- Holds an amplifier board beside each of three equal servo motors in a moving robot arm; 3,000 a year.
- Datum: motor axis, z = 0 at the face of its mounting flange, mm.
- Motor: 40 square, flange 5 thick. Four M4 screws at (±16.3, ±16.3) sit in corner pockets that begin 12.3 from both middle planes and are open outwards.
- The motors are catalogue items and stay unmodified.
- Board: 40 x 64, long side along the motor, middle at z 42. M3 holes at (14.5, 14.5) and (-14.5, 47), across and up. Its back lies at x 27.5.
- Board and plugs: 50 g, with up to 30 m/s² from the arm.
- Room across: 44.

The motor has no threads to spare for a board, so the bracket borrows two of its flange screws. It is an angle of 1.5 mm DC01, laser-cut, bent once and zinc-plated.

Its foot is split into two fingers, 8 mm wide, that reach into the corner pockets and lie on the flange under the screw heads. Their inner corners are rounded to 3.5 mm to suit the pockets. The upright stands 1.5 mm off the motor's side and is 41 mm wide. Two self-clinching standoffs, 6 mm long, carry the board at x 27.5.

The load is small: 0.05 × 30 = 1.5 N, 37 mm over the foot, gives 55 / (2 × 8 × 1.5² / 6) = 9 MPa in the fingers. The finger holes end 1.5 mm from the bend and would be drawn oval by it, so they are drilled in a jig after bending.

CAD program (FreeCAD, mm):

```python
"""Amplifier bracket. About its motor. Its two fingers lie on the motor's flange, under two of the flange's screws."""

import math
import FreeCAD as App
import Part
from FreeCAD import Vector

UP = Vector(0, 0, 1)
FORE = Vector(1, 0, 0)
LEFT = Vector(0, 1, 0)
CLEARANCE = {3: 3.4, 4: 4.5, 5: 5.5, 6: 6.6, 8: 9.0}


def ring(circle, count, start=0.0, x=0.0):
    """Places on a bolt circle."""
    turns = [math.radians(start + 360 * k / count) for k in range(count)]
    return [(x + circle / 2 * math.cos(a), circle / 2 * math.sin(a)) for a in turns]


def at_x(x, places):
    return [Vector(x, y, z) for y, z in places]


def at_z(z, places):
    return [Vector(x, y, z) for x, y in places]


SMALL_MOTOR = dict(side=40, corner=3, pilot=30, circle=46, screw=4, head=7, flange=5, shaft=8, reach=25, rotor=18)
AMP_HOLES = [(14.5, -27.5), (-14.5, 5)]
AMP_ALONG = 42
AMP_BRACKET_X, AMP_BRACKET_THICK, AMP_BRACKET_HALF, AMP_BRACKET_TOP, AMP_FINGER = 21.5, 1.5, 20.5, 53, 12.5  # beside a small motor; its fingers begin so far from the axis


def drilled(shape, points, out, d, depth):
    """The shape with holes whose mouths look the way `out`."""
    return shape.cut([Part.makeCylinder(d / 2, depth, p, out * -1) for p in points])


def bent(start, corner, end, y, thick, radius):
    """The section of a bent strip at y: along x from `start` to `corner`, then up to `end`. The metal lies above and behind this path."""
    (x0, z0), (x1, _), (_, z1) = start, corner, end
    r = radius + thick
    cx, cz = x1 - r, z0 + r  # the bend's centre
    c = math.sqrt(0.5)

    def at(x, z):
        return Vector(x, y, z)

    edges = [
        Part.LineSegment(at(x0, z0), at(cx, z0)),
        Part.Arc(at(cx, z0), at(cx + r * c, cz - r * c), at(x1, cz)),
        Part.LineSegment(at(x1, cz), at(x1, z1)),
        Part.LineSegment(at(x1, z1), at(x1 - thick, z1)),
        Part.LineSegment(at(x1 - thick, z1), at(x1 - thick, cz)),
        Part.Arc(at(x1 - thick, cz), at(cx + radius * c, cz - radius * c), at(cx, z0 + thick)),
        Part.LineSegment(at(cx, z0 + thick), at(x0, z0 + thick)),
        Part.LineSegment(at(x0, z0 + thick), at(x0, z0)),
    ]
    return Part.Face(Part.Wire([e.toShape() for e in edges]))


STANDOFF_HOLE = 4.2
AMP_ON_MOTOR = [(x, AMP_ALONG + y) for x, y in AMP_HOLES]
MOTOR_HOLES = ring(SMALL_MOTOR["circle"], 4, -45)  # the first two lie on the amplifier's side

foot, thick = SMALL_MOTOR["flange"], AMP_BRACKET_THICK
outer = AMP_BRACKET_X + thick
section = bent((AMP_FINGER, foot), (outer, foot), (outer, AMP_BRACKET_TOP), -AMP_BRACKET_HALF, thick, thick)
part = section.extrude(LEFT * (2 * AMP_BRACKET_HALF))

# the gap between the fingers
gap = Part.makeBox(outer + 1, 2 * AMP_FINGER, foot + 3 * thick, Vector(0, -AMP_FINGER, 0))
gap = gap.makeFillet(1, [e for e in gap.Edges if e.BoundBox.XLength > outer])
part = part.cut(gap)

# the fingers' inner corners
tips = [
    e for e in part.Edges
    if abs(e.CenterOfMass.x - AMP_FINGER) < 0.01 and abs(e.CenterOfMass.y) < AMP_FINGER + 1
]
part = part.makeFillet(SMALL_MOTOR["head"] / 2, tips)

# the top corners
top = [
    e for e in part.Edges
    if abs(e.CenterOfMass.z - AMP_BRACKET_TOP) < 0.01 and abs(e.CenterOfMass.y) > AMP_BRACKET_HALF - 0.01
]
part = part.makeFillet(3, top)

part = drilled(part, at_z(foot + thick, MOTOR_HOLES[:2]), UP, CLEARANCE[SMALL_MOTOR["screw"]], thick)
part = drilled(part, at_x(outer, AMP_ON_MOTOR), FORE, STANDOFF_HOLE, thick)

result = part
Part.show(result)
```
